- Shields the cylinder and moving rod of a gate ram from rain and hands. It carries no thrust.
- It stands between a collar and an end cap whose floors are 654 mm apart. Datum: the collar's floor.
- The collar's socket is 58.4 mm across flats and 69.4 mm across round corners; the cap grips 57.8 and 68.8 mm.
- The cylinder's head inside measures 54 and 65 mm, and 54.9 mm over two lugs, one below and one above. Either lug takes an M4 screw at 324 mm.
- A bracket from the gate reaches the rod from one side. Its end, which must enter from that side, is 24.6 mm high. Where it passes the cover's side it is 42 mm long. Its pin travels from 374 to 614 mm.
- The pin, with a 12 mm clip on it, is inserted from below at 614 mm. A plug for a 20 mm hole closes the opening.
- An M3 set screw at 651 mm, opposite the bracket, holds the cap.
- Serves left and right gates. 20,000 a year.

The section never changes, so the cover is an anodised 6063 extrusion, sawn to 654 mm. Sheet would need a seam and couldn't hold the fit in collar and cap so easily.

Outside it is 58 mm across flats and 69 mm across corners: loose in the collar, tight in the cap. A 1.5 mm wall leaves 0.5 mm a side round the cylinder's head and 0.05 mm at its lugs, so the screw doesn't bend the wall. An extrusion this wide usually varies by some 0.4 mm either way, more than that gap. The drawing must therefore keep the inside over 54.9 mm across flats, to pass the lugs, and the outside under 58.4 mm across flats and 69.4 mm across corners, to enter the collar, but over 57.8 and 68.8 mm, for the cap to grip.

The slot is 28 mm high, so the bracket's end enters with 1.7 mm above and below. It runs from 325 mm to the front end. With the pin fully in, the bracket's edge is at 353 mm, so 28 mm remain for its tilt. The slot's closed end has 6 mm corners.

On the gate's side the cover doesn't keep hands out as asked: fingers pass the 28 mm slot. At the closed gate the bracket's edge is at 635 mm, only 13 mm from the cap's rim at 648 mm, and the ram can crush a finger there. The cover therefore carries a crushing warning on top, where the leaf doesn't hide it as it would on the slot's side. It is a yellow and black outdoor label, 30 mm high and 35 mm wide, on a flat 37 mm wide, centred at 575 mm. A second label below comes on top when the cover is turned for the other hand. Both have their heads toward the gate, so they read from the side away from it. The fitting instructions must say to keep hands off while the gate moves.

The labels only warn: the crushing point stays, and no slot that passes the bracket keeps fingers out. To leave a finger 25 mm at the cap, the cover and the ram would have to be 12 mm longer, with 666 mm between the floors instead of the brief's 654 mm. That choice is the lead engineer's.

The screw hole is 5 mm, the pin's opening 20 mm, and the cap's screw hole 3.5 mm. For the other hand the cover is turned half round its axis: the slot changes sides, and the screw and the bracket's pin go in from above.

The model, in build123d:

```python
"""Cover.

Z runs forward from the collar's floor, with X toward the gate and Y up.
PIVOTS, FLANGE_AT, BARREL_AT, HEAD_AT, COVER_AT, WINDOW_AT and END_AT count from the ram's rear pivot, 290 mm behind that floor.
"""

import math
from collections import namedtuple
from build123d import *

LENGTH, PIVOTS = 959, 664
USEFUL = 240
STROKE = USEFUL + 5  # with the reserve at the closed gate
FLANGE_AT = 272
FORK_W = 26
END_AT = LENGTH - FORK_W / 2
FLANGE_T = 16
PAD_H = 10
SPIGOT_L = 8
PISTON_L = 46
COVER_SCREW_Z = 9
PAD_TOP = FLANGE_T + PAD_H
BARREL_L = 2 * SPIGOT_L + PISTON_L + STROKE
BARREL_AT = FLANGE_AT + PAD_TOP
HEAD_AT = BARREL_AT + BARREL_L
CAP_L = 8
CAP_WALL = 2
COVER_W, COVER_D = 58, 69
COVER_WALL, WINDOW_W, WINDOW_R, WINDOW_AT = 1.5, 28, 6, 615  # the slot toward the gate
CAP_HOLE_D = 3
CAP_HOLE_AT = 3
ACCESS_D = 20
COVER_AT = FLANGE_AT + FLANGE_T + CAP_WALL
COVER_L = END_AT - CAP_WALL - COVER_AT
Drilling = namedtuple("Drilling", "name places way d depth end thread reamed lead fit", defaults=("point", None, False, 0, "H7"))
PX = (1, 0, 0)
PY = (0, 1, 0)
PZ = (0, 0, 1)
DRILL_POINT = 140
COVER_HOLES = [Drilling("cover screw", [(0, -COVER_W / 2, HEAD_AT + COVER_SCREW_Z - COVER_AT)], PY, 5, COVER_WALL, "through"),
               Drilling("front pin", [(0, -COVER_W / 2, PIVOTS + USEFUL - COVER_AT)], PY, ACCESS_D, COVER_WALL, "through"),
               Drilling("cap screw", [(-COVER_W / 2, 0, END_AT - CAP_L + CAP_HOLE_AT - COVER_AT)], PX, CAP_HOLE_D + 0.5, COVER_WALL, "through")]


def drill(holes):
    """Cuts the holes into the part that is being built."""
    for h in holes:
        r = (round(h.d - h.thread[0], 1) if h.thread else h.d) / 2
        tip = r / math.tan(math.radians(DRILL_POINT / 2)) if h.end == "point" else 0
        mouth = [(0, 0), (h.d / 2 + h.lead, 0)] + [(h.d / 2, h.lead)] * bool(h.lead)
        thread = [(h.d / 2, h.thread[1]), (r, h.thread[1])] if h.thread else []
        wall = thread[:1] if h.thread and h.end == "through" else thread + [(r, h.depth)]
        cutter = Solid.revolve(section(mouth + wall + [(0, h.depth + tip)]), 360, Axis.Z)
        with Locations(*[Plane(p, z_dir=h.way) for p in h.places]):
            add(cutter, mode=Mode.SUBTRACT)


def section(points):
    """Half section (radius, z) of a turned shape."""
    return Face(Wire.make_polygon([(r, 0, z) for r, z in points]))


def bevelled(w, d, z=0):
    """The ram's section: a square whose corners are arcs about the axis."""
    with BuildSketch(Plane.XY.offset(z)) as s:
        Rectangle(w, w)
        Circle(d / 2, mode=Mode.INTERSECT)
    return s.sketch


def cover_section():
    with BuildSketch() as s:
        add(bevelled(COVER_W, COVER_D))
        add(bevelled(COVER_W - 2 * COVER_WALL, COVER_D - 2 * COVER_WALL), mode=Mode.SUBTRACT)
    return s.sketch


with BuildPart() as p:
    extrude(cover_section(), COVER_L, dir=PZ)  # top and bottom each get a crushing label, centred at 575, its head toward the gate
    with BuildSketch(Plane.YZ.offset(COVER_W / 4)):  # the front bracket travels in this slot
        with Locations((0, COVER_L)):
            RectangleRounded(WINDOW_W, 2 * (COVER_AT + COVER_L - WINDOW_AT), WINDOW_R)
    extrude(amount=COVER_W, mode=Mode.SUBTRACT)
    drill(COVER_HOLES)

result = p.part
```
